- Holds one foot of an underwater vehicle's lifting hoop at deck level, above the plate that carries the load.
- Datum: the top of that plate, 316 and 8 mm thick, with an 11 mm hole. The piece is welded on over the hole.
- The hoop's leg is a 10 mm rod. It runs down through the piece and the plate to a nut, which draws a collar 16 mm across onto the piece. The collar's underside must lie 50 mm above the datum.
- Foam surrounds the piece and is bored to suit it.
- With 1,400 N on the hoop, the foot pulls the piece's top inward with 640 N and bends it with 10 N m. The upward pull stays in the rod.
- Sea water, knocks on deck.
- Quantity: 12 a year.

This is a short column bent from its top, with a rod through it. A plain sleeve does that, turned from 316 bar and faced square at both ends so that the collar seats flat. It is 50 mm long, as the collar asks.

The 10.5 mm bore lets the rod pass with 0.25 mm to each side. The outside is 20 mm. At the weld the bending is 640 N × 50 mm + 10 N m = 42 N m. The section has 726 mm³, so the stress is 58 MPa against a yield of about 205 MPa. The 16 mm collar sits wholly on the end face, with 2 mm to spare all round. There is no thread in the piece: the nut under the plate does the clamping.

The model, in CadQuery:

```python
"""Hoop post."""

import cadquery as cq

TUBE_D = 22
TUBE_R = TUBE_D / 2
TOP_RAIL_Z = 462
BRIDGE_Z = 520
HOOP_POST_D = 20
HOOP_POST_BORE = 10.5
TOP_FLOAT_Z = TOP_RAIL_Z + TUBE_R
TOP_FLOAT_H = 97
DECK_Z = TOP_FLOAT_Z + TOP_FLOAT_H
HOOP_POST_L = DECK_Z - BRIDGE_Z

result = (
    cq.Workplane("XY")
    .circle(HOOP_POST_D / 2)
    .circle(HOOP_POST_BORE / 2)
    .extrude(HOOP_POST_L)
)
```
